Belly half and frame of a 130 g toy quadcopter. Datum: centre of the rotor square at the seam, z up, y to the nose. "Along" runs out on each diagonal.
- Seam plan: 20 mm arms, blended R67 at sides, R83 at ends; pods R16.5 at 121.7 along.
- Upper half: 3 mm spigots, 0.8 deep, at 57 along and (±37.5, 0).
- Drives on z 0: screw holes at 120.2 along, ±13.6 across; 1.5 mm peg holes at 117.1, ±12.6; 19.3 mm gear, lowest point z −14.7; motor in a 10.6 mm sleeve at 109.4, its pinion as low.
- Circuit board: underside z 3, holes (±13, −23.5/13.5).
- Battery 46 x 26.5 x 9, plugs behind; cover pins 1.5 x 8 mm, centred at (±11, 33, −14.5); cover latch 11.5 mm wide, its barb reaching 0.8 mm behind y −38; foam pad 22 x 7 between battery and roof at (0, 3).
- Skids at z −12.5: 2.05 mm pegs (±24.7, ±27.7), screws (±28.4, ±30).
- Lamp lenses 14 x 7, 82 along; 0.8 mm leads in arms; 3 mm nose lamp on the seam at (0, 46.2), facing forward.
- Switch 3.7 x 8.5 (23, 6), lever down, 2 mm travel along y; camera socket 3.4 x 5.6 (−21, 10).
- Guards: z −7.4, screws 15.4 outboard of rotors; 2 mm peg holes on the same radius, 35° to either side.
- Cooling air; no 5 mm openings.
- 1 m drops.
- 100,000 yearly; two mould slides.

So many seats in one light piece call for a moulding, and at 100,000 a year injection-moulded ABS with 0.9 mm walls suits it.

The battery pocket is 28 x 67 mm and open below, which leaves a well behind the pack for its plugs. Its roof is mostly windows, so air reaches the cell. The remaining bridges stiffen it, and four posts lift the circuit board clear of them.

Round cups reach z −16 under the gears. Their floors are pierced by windows 4.8 mm wide, which pass air but not a 5 mm rod. Comb ribs across the arms hold the leads.

A landing bends the skid feet, so a thin rib runs from each foot to the pocket's wall and the arm's screw boss. A tongue 0.8 mm high locates the upper half.

Every seat draws up or down except the bores for the cover's pins, which run sideways through two lugs and use both slides.

The model, in CadQuery:

```python
"""Lower shell."""

import math
import cadquery as cq

SEAM = 62  # above the floor
ROTOR_PITCH = 170
ARMS = {"front right": 45, "front left": 135, "rear left": 225, "rear right": 315}
ARM = ROTOR_PITCH / math.sqrt(2)
WALL = 0.9
LIP_H, LIP_PLAY = 0.8, 0.06  # the seam is a half lap: a tongue on the lower shell, a rebate in the upper
DRAFT = 1
ARM_W = 20
SIDE_WAIST_R, END_WAIST_R = 67, 83
POD_R, POD_SHIFT = 16.5, 1.5  # its rim lies so far outboard of the rotor
RIM_LEAN = math.tan(math.radians(2))
BELLY, ARM_FLOOR, POD_FLOOR = -12.5, -7.5, -16
LOWER_FLANK = [(-6 * RIM_LEAN, 6), (3.5 * RIM_LEAN, -3.5, 6), (4, -9.5, 14), (13, -17)]
HULL = [(52, BELLY, 15), (66, ARM_FLOOR, 15), (113, ARM_FLOOR), (113, 2)]
POD_DISH = [(10.5, -7.8), (POD_R - 5.5 * RIM_LEAN, -5.5, 3), (POD_R + 2 * RIM_LEAN, 2)]
POD_CUP = [(11.4, POD_FLOOR, 1.5), (12, -3)]
MOTOR_WELL = [(6.4, POD_FLOOR, 3), (7.4, 2)]
GUARD_R, GUARD_SPREAD, GUARD_Z, GUARD_PEG_D, GUARD_PEG_L, GUARD_PILOT = 15.4, 35, -7.4, 2, 3, 4  # a guard's seat under each pod: a screw between two pegs
PEG_D = 1.3
SLOT_ACROSS = 6.4
CORELESS_MOTOR_WIRE = 0.8  # lead diameter over its sleeve
SLIDE_SWITCH_L = 8.5  # body length along the travel
SLIDE_SWITCH_W = 3.7  # body width
SLIDE_SWITCH_LEVER_X = 2  # lever size along the travel
SLIDE_SWITCH_LEVER_Y = 1.5  # lever size across
SLIDE_SWITCH_TRAVEL = 2  # travel from one position to the next
MODULE = 0.3
PINION_TEETH = 9
WHEEL_TEETH = 63
CENTRES = MODULE * (PINION_TEETH + WHEEL_TEETH) / 2
FLANGE_T = 1
EAR_R = 13.6
EAR_PEG = (-3.1, 12.6)
LEAD_IN = 0.3
SKID_X = 65
SKID_LEAN = 37
SKID_CORNER = 53
SKID_Z = 3  # of the skid bar's axis, above the floor
SKID_RISE = SEAM + BELLY - SKID_Z
FOOT_X, FOOT_Y = SKID_X - SKID_RISE * math.tan(math.radians(SKID_LEAN)), 31
FOOT_HEADING = math.degrees(math.atan2(SKID_CORNER - FOOT_Y, SKID_X - FOOT_X))
FOOT_SCREW = 1.8
FOOT_PEG = 6.2
FOOT_PEG_D = 2.2
FOOT_PEG_H = 2.5
FOOT_PILOT = 4.4
FOOT_RIB = [(-14, 4), (-3, 7), (FOOT_PEG, 6), (18.4, 2)]  # along the foot, above the belly
SMALL = dict(d=1.4, pilot=1.1, clear=1.6, head=2.7, boss=3)
SHELL_SCREW_AT, WAIST_SCREW_X, SHELL_SCREW_Z, SPIGOT, POD_SCREW_Z = 57, 37.5, -1.8, 0.8, -1
BAY_W, BAY_REAR, BAY_FRONT, BAY_TOP = 28, -38, 29, BELLY + 11.5
CELL_W = 26.5
CELL_L = 46
CELL_PLAY = 0.5
CELL_REAR = BAY_FRONT - CELL_PLAY - CELL_L
CELL_GUIDES, CELL_STOP_W = (-16, 13.5), 4.5  # y; behind the two stops lies the well for the plugs and their leads
HINGE_Y = BAY_FRONT + 4
HINGE_Z = BELLY - 2
KNUCKLE_R = 1.8
KNUCKLE_X = 13.2
KNUCKLE_W = 3.6
LUG_W = 3.8
PIN_D = 1.5
LUG_X = KNUCKLE_X - KNUCKLE_W / 2 - 0.2 - LUG_W / 2
LATCH_W = 11.5
LENS_AT = 82
LENS_L = 14
LENS_W = 7
LED_D = 3
NOSE_LED_Y = 46.2
SWITCH_AT, SWITCH_NEST = (23, 6), 2.6
CAMERA_PORT = (-21, 10)
PORT_W = 3.4
PORT_L = 5.6
PORT_PLAY = 0.1
BAY_WINDOWS = [(-15, -1), (7, 11.5), (15.5, 26.5)]  # y from, y to
BRIDGE_Y, BRIDGE_W, BRIDGE_RIB, SPRUE_HOLE = 3, 8, 1.4, 3.2  # the bridge that takes the foam's push
FRONT_WINDOW = 20  # across the bay's front wall, whose corners stop the cell
WELL_FRONT, LEAD_WINDOW = -25.4, (19, 9)  # the well has no roof behind this y, and a window before it
COMBS, COMB_Z, LEAD_Z, LEAD_D = {62.2: (-4.2, 4.2), 92: (0,)}, -3, -4.8, CORELESS_MOTOR_WIRE  # ribs across each arm: along it, and their slots across it
VENT_W, ARM_VENTS, NECK_VENTS = 2, (53.5, 57, 60.2, 64.3, 67.5, 70.7), (94.3, 97.3, 100.3)
POD_VENT_W, POD_VENT_R, POD_SPOKE = 4.8, 9.2, 1.6  # no opening takes a 5 mm rod
BELLY_VENT_X, BELLY_VENT_L, BELLY_VENTS, NOSE_VENT_Y = 24.5, 14, (16.5, -2, -5.5, -9, -12.5, -16, -19.5), 38.3
BOARD_Z = BAY_TOP + 4
BOARD_HOLES = [(x, y) for x in (-13, 13) for y in (-23.5, 13.5)]


def lean(height, angle=DRAFT):
    return abs(height) * math.tan(math.radians(angle))


def turn(angle):
    return cq.Location(cq.Vector(0, 0, 0), cq.Vector(0, 0, 1), angle)


def spots(*points):
    return [cq.Location(cq.Vector(*point)) for point in points]


def on_arms(*points):
    """Each (along, across) spot on each of the four arms."""
    return [turn(angle) * spot for angle in ARMS.values() for spot in spots(*points)]


def placed(body, places):
    """A copy of the body at each place."""
    return cq.Workplane().newObject([body.val().moved(place) for place in places])


def outline(corners, grow=0.0):
    """A sketch through (x, y) or (x, y, corner radius), grown all round."""
    face = cq.Face.makeFromWires(cq.Wire.makePolygon([cq.Vector(*corner[:2]) for corner in corners], close=True))
    for x, y, *radius in corners:
        if radius:
            nearest = min(face.Vertices(), key=lambda v: math.hypot(v.X - x, v.Y - y))
            face = face.fillet2D(radius[0], [nearest])
    wire = face.outerWire()
    if grow:
        wire = wire.offset2D(grow, "intersection")[0]
    return cq.Sketch().face(wire)


def turned(profile, grow):
    """A round body about z from its half profile."""
    whole = outline([*profile, *[(-x, *rest) for x, *rest in reversed(profile)]], grow)
    half = whole.push([(100, 0)]).rect(200, 400, mode="i").reset()
    return cq.Workplane("XZ").placeSketch(half).revolve(360, (0, 0, 0), (0, 1, 0))


def post(d, start, end, draft=DRAFT):
    """A round post or core pin, d across at start, that widens toward end."""
    return (
        cq.Workplane("XZ")
        .polyline([(0, start), (d / 2, start), (d / 2 + lean(end - start, draft), end), (0, end)])
        .close()
        .revolve(360, (0, 0, 0), (0, 1, 0))
    )


def drafted(length, width, radius, start, end, draft=DRAFT):
    """A block with round corners, of that size at start, that widens toward end."""
    sections = []
    for z, more in ((start, 0), (end, lean(end - start, draft))):
        section = cq.Sketch().rect(length + 2 * more, width + 2 * more)
        if radius:
            section = section.vertices().fillet(radius + more).reset()
        sections.append(section.moved(cq.Location(cq.Vector(0, 0, z))))
    return cq.Workplane().placeSketch(*sections).loft(ruled=True)


def airframe(grow):
    """The X of the lower shell: a crowned disc, less a flank swept along each waist."""
    section = outline([(-55, LOWER_FLANK[0][1]), (-55, -22), (LOWER_FLANK[-1][0], -22), *reversed(LOWER_FLANK)], -grow)
    body = turned(HULL, grow).intersect(cq.Workplane().box(180, 180, 60))
    edge, tip = ARM_W / 2, 125
    start = cq.Plane(origin=(tip, edge, 0), xDir=(0, -1, 0), normal=(-1, 0, 0))
    for angle, radius in zip(ARMS.values(), (END_WAIST_R, SIDE_WAIST_R) * 2):
        waist = (
            cq.Workplane()
            .moveTo(tip, edge)
            .lineTo(edge + radius, edge)
            .tangentArcPoint((edge, edge + radius), relative=False)
            .lineTo(edge, tip)
            .wire()
        )
        flank = cq.Workplane(start).placeSketch(section).sweep(waist)
        body = body.cut(flank.rotate((0, 0, 0), (0, 0, 1), angle))
    return body


def lower_skin(grow):
    skin = airframe(grow)
    for profile, along in ((POD_DISH, ARM + POD_SHIFT), (POD_CUP, ARM), (MOTOR_WELL, ARM - CENTRES)):
        places = [place * turn(30 if along >= ARM else 0) for place in on_arms((along, 0))]
        skin = skin.union(placed(turned(profile, grow), places))
    return skin


def seam_outline(grow):
    """The plan of the shells where they meet."""
    edge, corners = ARM_W / 2, []
    for angle, radius in zip(ARMS.values(), (END_WAIST_R, SIDE_WAIST_R) * 2):
        start, waist, end = ((turn(angle) * spot).toTuple()[0][:2] for spot in spots((ARM, edge), (edge, edge), (edge, ARM)))
        corners += [start, (*waist, radius), end]
    return outline(corners, grow).push(on_arms((ARM + POD_SHIFT, 0))).circle(POD_R + grow).reset().clean()


def shell_screws():
    return [*on_arms((SHELL_SCREW_AT, 0)), *spots((WAIST_SCREW_X, 0), (-WAIST_SCREW_X, 0))]


def pod_screws():
    """They clamp the ears of the motor holders between the shells."""
    return on_arms((ARM, EAR_R), (ARM, -EAR_R))


def guard_seats(*angles):
    return [pod * turn(angle) * cq.Location(cq.Vector(GUARD_R, 0, 0)) for pod in on_arms((ARM, 0)) for angle in angles]


def nose_lamp_hole():
    """Half in each shell; in the lower one it runs on straight up through the tongue."""
    middle = (0, NOSE_LED_Y + 2, 0)
    way = cq.Workplane("XZ", origin=middle).circle((LED_D + 0.1) / 2).extrude(3, both=True)
    return way.union(cq.Workplane(origin=middle).box(LED_D + 0.1, 6, LED_D, centered=(True, True, False)))


def bay(grow, bottom):
    block = drafted(BAY_W + 2 * grow, BAY_FRONT - BAY_REAR + 2 * grow, 1 + grow, BAY_TOP + grow, bottom)
    return block.translate((0, (BAY_FRONT + BAY_REAR) / 2, 0))


def holder_pegs():
    return on_arms(*[(ARM + EAR_PEG[0], side * EAR_PEG[1]) for side in (1, -1)])


def feet(along):
    """A spot on each of the skids' four feet."""
    x, y = FOOT_X - along * math.cos(math.radians(FOOT_HEADING)), FOOT_Y - along * math.sin(math.radians(FOOT_HEADING))
    return [(sx * x, sy * y) for sx in (1, -1) for sy in (1, -1)]


def foot_ribs():
    """Each leads a foot's moment into the bay's wall and the arm's screw boss."""
    (start, _), (end, _) = FOOT_RIB[0], FOOT_RIB[-1]
    blade = (
        cq.Workplane("XZ")
        .polyline([(start, 0), (end, 0), *FOOT_RIB[::-1]])
        .close()
        .extrude(WALL, both=True)
        .intersect(drafted(50, WALL - 0.05, 0, 8, 0, 0.5))
    )
    headings = (180 + FOOT_HEADING, 180 - FOOT_HEADING, -FOOT_HEADING, FOOT_HEADING)
    return placed(blade, [cq.Location(cq.Vector(*spot, BELLY)) * turn(heading) for spot, heading in zip(feet(0), headings)])


def comb(along, slots):
    """A rib across the arm; each slot takes a pair of leads side by side."""
    half = [(LEAD_D, LEAD_Z - LEAD_D), (LEAD_D + 0.02, COMB_Z - 0.5), (LEAD_D + 0.7, COMB_Z + 0.5)]
    slot = cq.Workplane("YZ").polyline([*half, *[(-y, z) for y, z in half[::-1]]]).close().extrude(WALL, both=True)
    blade = drafted(WALL - 0.05, 2 * ARM_W, 0, COMB_Z, BELLY, 0.5)
    blade = blade.cut(placed(slot, spots(*[(0, across) for across in slots])))
    return placed(blade, on_arms((along, 0)))


def pod_vents():
    """Four windows between spokes, round a hole."""
    return (
        cq.Sketch()
        .circle(POD_VENT_R)
        .circle(POD_VENT_R - POD_VENT_W, mode="s")
        .rect(3 * POD_VENT_R, POD_SPOKE, mode="s")
        .rect(POD_SPOKE, 3 * POD_VENT_R, mode="s")
        .vertices()
        .fillet(0.8)
        .reset()
        .circle(POD_VENT_W / 2)
    )


def lower_pockets():
    """Bay, counterbores and sockets, which are moulded from outside."""
    guides = spots(*[(side * (CELL_W / 2 + 1.2), y) for side in (1, -1) for y in CELL_GUIDES])
    stops = spots(*[(side * BAY_W / 2, CELL_REAR - CELL_PLAY - WALL / 2) for side in (1, -1)])
    return (
        bay(0, BELLY - 0.5)
        .cut(placed(drafted(2, 1.2, 0, BELLY + 1.5, BAY_TOP, 0.5), guides))
        .cut(placed(drafted(2 * CELL_STOP_W - 1, WALL, 0, BELLY + 1.5, BAY_TOP, 0.5), stops))
        .add(placed(post(SMALL["head"] + 0.3, SHELL_SCREW_Z, POD_FLOOR, 0.5), shell_screws()))
        .add(placed(post(SMALL["head"] + 0.3, POD_SCREW_Z, POD_FLOOR, 0.5), pod_screws()))
        .add(placed(post(FOOT_PEG_D + 0.1, BELLY + FOOT_PEG_H + 0.6, BELLY - 0.5), spots(*feet(FOOT_PEG))))
        .add(placed(post(SMALL["pilot"], BELLY + FOOT_PILOT, BELLY - 0.5, 0), spots(*feet(FOOT_SCREW))))
        .add(placed(post(GUARD_PEG_D, GUARD_Z + GUARD_PEG_L, GUARD_Z - 0.5), guard_seats(GUARD_SPREAD, -GUARD_SPREAD)))
        .add(placed(post(SMALL["pilot"], GUARD_Z + GUARD_PILOT, GUARD_Z - 0.5, 0), guard_seats(0)))
    )


def make_lower_shell():
    floor, roof = BELLY + WALL, BAY_TOP + WALL
    guard_bosses = ((guard_seats(GUARD_SPREAD, -GUARD_SPREAD), GUARD_PEG_D + 2 * WALL - 0.1, GUARD_PEG_L), (guard_seats(0), SMALL["boss"] - 0.1, GUARD_PILOT))

    room = lower_skin(-WALL).cut(bay(WALL, BELLY))
    # way for the latch's barb
    room = room.union(drafted(LATCH_W + 1, 3, 0, floor, 1).translate((0, BAY_REAR - 0.4, 0)))
    for start, end in BAY_WINDOWS:  # the roof is only bridges, so that air reaches the cell
        room = room.union(drafted(BAY_W + 6, end - start, 0, BELLY + 3, 1).translate((0, (start + end) / 2, 0)))
    room = room.union(drafted(FRONT_WINDOW, 5, 0, BELLY + 3, 1).translate((0, BAY_FRONT - 1, 0)))
    room = room.union(
        drafted(BAY_W + 6, WELL_FRONT - BAY_REAR + 1.5, 0, BAY_TOP - 3, 1).translate((0, (WELL_FRONT + BAY_REAR - 1.5) / 2, 0))
    )
    for places, d, depth in guard_bosses:
        room = room.cut(placed(post(d, GUARD_Z + depth + WALL, GUARD_Z), places))
    for along, slots in COMBS.items():
        room = room.cut(comb(along, slots))
    room = (
        room.cut(placed(post(SMALL["head"] + 0.3 + 2 * WALL, 0, POD_FLOOR, 0.5), [*shell_screws(), *pod_screws()]))
        .cut(placed(post(2, 0, -8, 0.5), holder_pegs()))
        .cut(placed(post(FOOT_PEG_D + 0.1 + 2 * WALL, BELLY + FOOT_PEG_H + 1.5, BELLY), spots(*feet(FOOT_PEG))))
        .cut(placed(post(SMALL["boss"], BELLY + FOOT_PILOT + WALL, BELLY), spots(*feet(FOOT_SCREW))))
    )
    # nest of the switch
    nest = drafted(SLIDE_SWITCH_W + 0.3 + 2 * WALL, SLIDE_SWITCH_L + 0.3 + 2 * WALL, WALL, floor + SWITCH_NEST, BELLY)
    switch = drafted(SLIDE_SWITCH_W + 0.2, SLIDE_SWITCH_L + 0.2, 0, floor, floor + SWITCH_NEST)
    room = room.cut(nest.translate((*SWITCH_AT, 0))).union(switch.translate((*SWITCH_AT, 0)))
    port = drafted(PORT_W + 2 * (PORT_PLAY + WALL), PORT_L + 2 * (PORT_PLAY + WALL), WALL, BELLY + 3, BELLY)
    room = room.cut(port.translate((*CAMERA_PORT, 0))).cut(foot_ribs())

    below = cq.Workplane().box(240, 240, 40, centered=(True, True, False)).translate((0, 0, -40))
    tongue = cq.Workplane().placeSketch(seam_outline(-(WALL + LIP_PLAY) / 2)).extrude(LIP_H)
    shell = lower_skin(0).intersect(below).union(tongue)
    for places, d, _ in guard_bosses:
        shell = shell.union(placed(post(d, GUARD_Z, GUARD_Z + 3.5), places))
    shell = shell.cut(room).cut(lower_pockets())
    shell = shell.union(placed(post(SMALL["boss"], BOARD_Z, roof), spots(*BOARD_HOLES)))
    shell = shell.cut(placed(post(SMALL["pilot"], BOARD_Z, BAY_TOP + 0.3, 0), spots(*BOARD_HOLES)))
    # the board stays clear of the bridge's ribs
    ribs = spots(*[(0, BRIDGE_Y + side * (BRIDGE_W / 2 - WALL)) for side in (1, -1)])
    shell = shell.union(placed(drafted(BAY_W + 1, WALL, 0, roof + BRIDGE_RIB, roof), ribs))
    shell = shell.cut(placed(post(SMALL["boss"] + 0.2, -SPIGOT, 0.1, 6), shell_screws()))
    shell = shell.cut(placed(post(SMALL["clear"], SHELL_SCREW_Z, 0, 0), [*shell_screws(), *pod_screws()]))
    peg = cq.Workplane(obj=cq.Solid.makeCone(PEG_D / 2, PEG_D / 2 - 0.1, FLANGE_T + 0.4))
    shell = shell.union(placed(peg, holder_pegs()))

    level, depth = cq.Workplane(origin=(0, 0, -4.5)), -14
    arm_vents = on_arms(*[(along, side * SLOT_ACROSS) for along in ARM_VENTS for side in (1, -1)])
    belly_vents = spots(*[(side * BELLY_VENT_X, y) for side in (1, -1) for y in BELLY_VENTS])
    neck_vents = on_arms(*[(along, 0) for along in NECK_VENTS])
    lever = (SLIDE_SWITCH_LEVER_Y + 1, SLIDE_SWITCH_LEVER_X + SLIDE_SWITCH_TRAVEL + 1)
    shell = (
        shell.cut(placed(level.slot2D(LENS_L + 0.2, LENS_W + 0.2).extrude(depth), on_arms((LENS_AT, 0))))
        .cut(placed(level.slot2D(4.5, VENT_W, 90).extrude(depth), arm_vents))
        .cut(placed(level.slot2D(BELLY_VENT_L, VENT_W).extrude(depth), belly_vents))
        .cut(placed(level.slot2D(11, VENT_W, 90).extrude(depth), neck_vents))
        .cut(placed(level.slot2D(20, VENT_W).extrude(depth), spots((0, NOSE_VENT_Y))))
        .cut(placed(level.placeSketch(pod_vents()).extrude(depth), on_arms((ARM, 0))))
        .cut(placed(level.circle(2).extrude(depth), on_arms((ARM - CENTRES - 0.8, 0))))
        .cut(placed(level.rect(*lever).extrude(depth), spots(SWITCH_AT)))
        .cut(placed(level.rect(PORT_W + 2 * PORT_PLAY, PORT_L + 2 * PORT_PLAY).extrude(depth), spots(CAMERA_PORT)))
    )
    lead_in = drafted(PORT_W + 2 * PORT_PLAY, PORT_L + 2 * PORT_PLAY, 0, BELLY + LEAD_IN, BELLY, 40)
    shell = shell.cut(lead_in.translate((*CAMERA_PORT, 0)))

    lead_window = (
        cq.Workplane(origin=(0, WELL_FRONT + LEAD_WINDOW[1] / 2 - 2, BAY_TOP))
        .rect(*LEAD_WINDOW)
        .extrude(WALL)
        .edges("|Z")
        .fillet(1)
    )
    # the sprue is drilled out
    sprue = cq.Workplane(origin=(0, BRIDGE_Y, BAY_TOP)).circle(SPRUE_HOLE / 2).extrude(WALL)
    shell = shell.cut(lead_window).cut(sprue)

    # lugs of the door's hinge
    lug = drafted(LUG_W - 0.2, 3.6, 0.5, HINGE_Z - KNUCKLE_R, BELLY)
    shell = shell.union(placed(lug, spots((LUG_X, HINGE_Y), (-LUG_X, HINGE_Y))))
    pin = cq.Workplane("YZ", origin=(0, HINGE_Y, HINGE_Z)).circle(PIN_D / 2).extrude((2 * LUG_X + LUG_W + 1) / 2, both=True)
    return shell.cut(pin).cut(nose_lamp_hole())


result = make_lower_shell()
```
